A roll-up rain curtain hangs at the back of an open cart, and its top hem must be held evenly against a roof tube. The hem is 910 mm wide and 1 mm thick, the tube's face is 30 mm high, and from the tube's middle there are pilot holes for 4.8 mm tapping screws at 0, ±200 and ±400 mm. A gust may pull on the lowered curtain with 150 N in all; the place is wet and sunny, and one is needed for each of 60 carts a year.

Screws alone would tear the thin hem at five points, so a strip spreads their grip along its whole width.

It is a flat bar of aluminium 5052, 910 x 24 x 4 mm, laser-cut and powder coated. The length equals the hem's, so no edge can flap loose. At 24 mm it stays within the tube's 30 mm face. Corners of 3 mm radius keep it from cutting the curtain when that is rolled up beside it.

Five holes of 5.5 mm match the pilots and leave 0.7 mm of play for the screws. Between two screws the gust puts about 33 N on the strip. That bends it with roughly 0.7 N m at a screw, where the hole leaves 18.5 mm of width, or about 14 MPa, far below the alloy's yield, so it springs back. Stiffness, not strength, sets the thickness: a 2 mm strip would be too limp to keep pressing between the screws, and in that gust would bow up to 1.1 mm off the hem. At 4 mm it is eight times as stiff and leaves a gap of about 0.14 mm, too little for the 1 mm hem to work loose.

CAD program (FreeCAD, mm):

```python
"""Rear batten."""

import FreeCAD as App
import Part
from FreeCAD import Vector

AFT = Vector(0, 1, 0)
BATTEN_T = 4  # at 2, a gust would bow it 1.1 off the hem between screws
REAR_HEM_SCREWS = [Vector(x, 0, 0) for x in range(-400, 401, 200)]


def oblong(x, y, z, radius):
    """A plate in front of the XZ plane, with rounded corners."""
    box = Part.makeBox(x, y, z, Vector(-x / 2, -y, -z / 2))
    corners = [e for e in box.Edges if e.BoundBox.YLength > y / 2 and abs(e.Length - y) < 1e-5]
    return box.makeFillet(radius, corners)


def holes(part, screws, d, depth):
    """Holes under those screws."""
    return part.cut([Part.makeCylinder(d / 2, depth, p - AFT * depth, AFT) for p in screws])


def make_rear_batten():
    """Clamps the rear curtain's hem to the end bow."""
    p = oblong(910, BATTEN_T, 24, 3)
    return holes(p, REAR_HEM_SCREWS, 5.5, BATTEN_T)


result = make_rear_batten()
Part.show(result)
```
